On the inner side of a nipper's handle, a leaf spring has to swivel half a turn now and then without coming off or loosening what holds it. Design that fastener. The datum is the handle's flat seat, with 5.6 mm of hardened stainless steel behind it, which must not be pierced. The leaf lies on the seat; it is 0.7 mm thick within 0.025, 6 mm wide there, with a 2.6 mm hole. As it turns it pulls outward with up to about 60 N and drags with about 40 N mm when dry. If it has more than about 0.16 mm of lift it no longer clicks into its rest positions. The tool is steamed at 134 °C, and 60,000 are made a year.

If the head clamped the leaf, swinging the leaf would undo the screw. So the screw tightens on a shoulder of its own, 2.5 mm across in the 2.6 mm hole. The shoulder is 0.78 mm long within 0.055. With the thickest leaf and the shortest shoulder the play just reaches zero; at the other end it is 0.16 mm.

An M2 thread ending 2.6 mm below the seat leaves room for a blind hole. A 1.5 mm undercut, one pitch long, lets the shoulder seat before the thread runs out. It is the thinnest section; 60 N adds only 34 MPa there to the tightening stress.

The 3.5 mm head overlaps the hole's edge by 0.45 mm all round. It is 1.4 mm tall, so a slot 0.7 mm deep leaves as much metal beneath it.

304 stands the steam and heads well. At this number I head the blank, saw the slot, roll thread and undercut, and gauge the shoulder.

CAD program (CadQuery, mm):

```python
"""Spring screw."""

import cadquery as cq

LEAF_T = 0.7
HEAD_D = 3.5
HEAD_H = 1.4
HEAD_R = 0.3
SLOT_W = 0.5
SLOT_H = 0.7
THREAD, PITCH, THREAD_L = 2, 0.4, 2.6  # M2 x 0.4 to ISO 261
SHOULDER_D, SHOULDER_L = 2.5, LEAF_T + 0.08  # tightened on its shoulder, so that the leaf can't undo it
UNDERCUT_D = 1.5  # one pitch long, so that the shoulder seats before the thread runs out

top = SHOULDER_L + HEAD_H
screw = (
    cq.Workplane("XZ")
    .polyline([
        (0, -THREAD_L), (THREAD / 2, -THREAD_L), (THREAD / 2, -PITCH), (UNDERCUT_D / 2, -PITCH), (UNDERCUT_D / 2, 0), (SHOULDER_D / 2, 0),
        (SHOULDER_D / 2, SHOULDER_L), (HEAD_D / 2, SHOULDER_L), (HEAD_D / 2, top), (0, top),
    ])
    .close()
    .revolve(360, (0, 0, 0), (0, 1, 0))
    .faces(">Z").edges().fillet(HEAD_R)
)
slot = cq.Workplane("XY", origin=(0, 0, top)).box(2 * HEAD_D, SLOT_W, 2 * SLOT_H)

result = screw.cut(slot)
```
